Inside a hollow robot joint, one shaft links motor, gear input, brake and encoder.

- Datum: the rear face of the input bearing's inner ring, z = 0, which the part backs up. All else lies toward +z.
- Gear input: a stub of 34.05 mm that ends at z = 31.7.
- Motor rotor: bore 40 mm, from z = 10.7 to 33.7, bonded.
- Ratchet: 1.5 mm thick, front face at z = 53.5, bore 30.2 mm with two flats 28.2 apart, kept by a 30 × 1.5 shaft circlip.
- Encoder disc: hub bore 27 H6, seat at z = 59.1, end at 62.7, held by set screws.
- A cable tube, 22 mm across, turns independently inside.
- Still parts leave holes of 39.2 mm up to z = 2.2, 40 mm up to 4.7, and 33.6 mm from 43.7 to 51.2.
- 3,030 rpm; 2.5 N m when the brake slips, with a blow as it catches: the brake's plate and disc, 42 kg mm², are brought up to the shaft's speed.
- 3,000 a year.

The order of the neighbours fixes the order of the steps: each piece slides on from one end, so diameters fall toward the encoder. Only the collar that stops the rotor, 42 mm across, stands higher, and it begins at z = 5.5, behind the 40 mm hole.

The front is a socket of 34 mm, 32.7 mm deep, pressed over the gear's stub with 0.05 mm of interference. Over that length it holds many times the 2.5 N m, so it needs no key. The nose is 38.2 mm across and clears the 39.2 mm hole by 0.5 mm all round.

Behind the rotor the shaft is 32 mm across, which leaves 0.8 mm in the 33.6 mm holes. A spline of 36 teeth on the 30 mm step turns the ratchet, and a groove takes its circlip. The last step, 27 mm, centres the encoder disc. A 24 mm bore leaves 1 mm round the cable tube.

Two flats, 28 mm apart, would carry the 2.5 N m with ease, but not the blow of a catch at full speed. That blow is about 2 J, and the flats' edges crush in C45 at about 26 N m (600 MPa × 1.5 mm × 5.4² mm²), so each such catch would upset them by some 0.4 mm, until the ratchet could turn on the shaft and the brake no longer held.

The spline carries about 400 N m. Its flanks then bear 634 MPa (400,000 N mm / (36 × 0.8 mm × 1.5 mm × 14.6 mm)), and its teeth bend at their roots with about 710 MPa. That is with all 36 teeth bearing; if only three quarters of them bear, as handbooks reckon, the same stresses come at about 300 N m. So the shaft is of 42CrMo4, quenched and tempered to a yield point of 750 MPa. C45 yields at about half of that, and to harden its teeth would warp the 2.1 mm wall under them and the encoder's seat beside them. How high a catch drives the torque depends on the give of the brake's parts, so catches at full speed must still prove the spline.

The gaps are 1 mm wide at the floor, 28.2 mm across, and open at 40°. They run out into the 32 mm step, and leave a quarter of the shoulder behind the ratchet. That is enough, for only the light push of the brake's springs and coil acts along the shaft.

The ratchet's designer is asked for a bore to match, in place of the one with flats: 36 teeth, 28.4 mm across their tips and 30.2 mm across their roots, each 0.1 mm narrower than its gap, in steel of at least the same yield point.

The part is turned from bar that is already quenched and tempered, then a disc cutter of 40 mm mills the spline's gaps. The collar needs bar over 40 mm thick, which is commonly warranted for only 650 MPa, so the 750 MPa is ordered with a test certificate.

CAD program (CadQuery, mm):

```python
"""Large motor shaft. Here z starts at the joint's output end: the brief's datum, z = 0, lies at z = 39.3."""

import cadquery as cq

gear_end, seat = 40, 44
journal, bore, shaft, circlip = 35, 19, 30, (28.6, 1.5)
bearing_spring = (46.6, 39.2, 0.8, 2.2, 200)  # outside, bore, sheet, working height, N
stator_length, stack, rotor_bore, ledge = 34, 23, 40, 85
SLIP = 0.04
LEAD_IN = 0.4
BULKHEAD_GAP = 0.5
THICK = 1.5
RATCHET_Z = 7.8
SHAFT_STEP, SHAFT_END = 13.4, 17
lip = gear_end + 1.5
stator_z = seat + BULKHEAD_GAP
stack_z = stator_z + (stator_length - stack) / 2
tube_r = bore / 2 + 1.5
code_seat_r = shaft / 2 - 1.5
SPLINE_TEETH, SPLINE_GAP, RUN_OUT = 36, ((14.1, 0.5), (16.5, 1.37)), 9  # a gap's radius and half width, at its floor and outside the shaft

start, socket, r = lip - bearing_spring[3], stack_z + stack, shaft / 2
inner, end, nose = tube_r + 1, ledge + SHAFT_END, journal / 2 + 1.6
nose_bore, rotor_r = journal / 2 - 0.5, (rotor_bore - SLIP) / 2
groove, clip = circlip
(floor, narrow), (outside, wide) = SPLINE_GAP


def gap_outline(rise):
    return [(floor + rise, -narrow), (outside + rise, -wide), (outside + rise, wide), (floor + rise, narrow)]


# one gap of the ratchet's spline; the cutter's run-out is drawn as a straight ramp
gap = (
    cq.Workplane("XY", origin=(0, 0, ledge + RATCHET_Z - 0.2 - RUN_OUT))
    .polyline(gap_outline(2)).close()
    .workplane(offset=RUN_OUT)
    .polyline(gap_outline(0)).close()
    .workplane(offset=SHAFT_STEP + 0.5 - (RATCHET_Z - 0.2))
    .polyline(gap_outline(0)).close()
    .loft(ruled=True)
)

body = (
    cq.Workplane("XZ")
    .polyline([
        (nose_bore, start + LEAD_IN), (nose_bore + LEAD_IN, start),
        (nose - LEAD_IN, start), (nose, start + LEAD_IN),
        (nose, seat + 0.8), (rotor_bore / 2 + 1, seat + 0.8),
        (rotor_bore / 2 + 1, stack_z), (rotor_r, stack_z),
        (rotor_r, socket + 2 - 0.2), (rotor_r - 0.2, socket + 2),
        (r + 1, socket + 2), (r + 1, ledge + RATCHET_Z),
        (r, ledge + RATCHET_Z),
        (r, ledge + SHAFT_STEP - LEAD_IN), (r - LEAD_IN, ledge + SHAFT_STEP),
        (code_seat_r, ledge + SHAFT_STEP),
        (code_seat_r, end - 0.3), (code_seat_r - 0.3, end),
        (inner, end), (inner, socket - 1), (nose_bore, socket - 1),
    ])
    .close()
    .revolve(360, (0, 0, 0), (0, 1, 0))
)

circlip_groove = (
    cq.Workplane("XY", origin=(0, 0, ledge + RATCHET_Z + THICK))
    .circle(shaft)
    .circle(groove / 2)
    .extrude(clip + 0.1)
)

# the ratchet's spline, in 42CrMo4 quenched and tempered
spline_gaps = (
    cq.Workplane("XY")
    .polarArray(0, 0, 360, SPLINE_TEETH)
    .eachpoint(lambda loc: gap.val().moved(loc))
)

result = body.cut(circlip_groove).cut(spline_gaps)
```
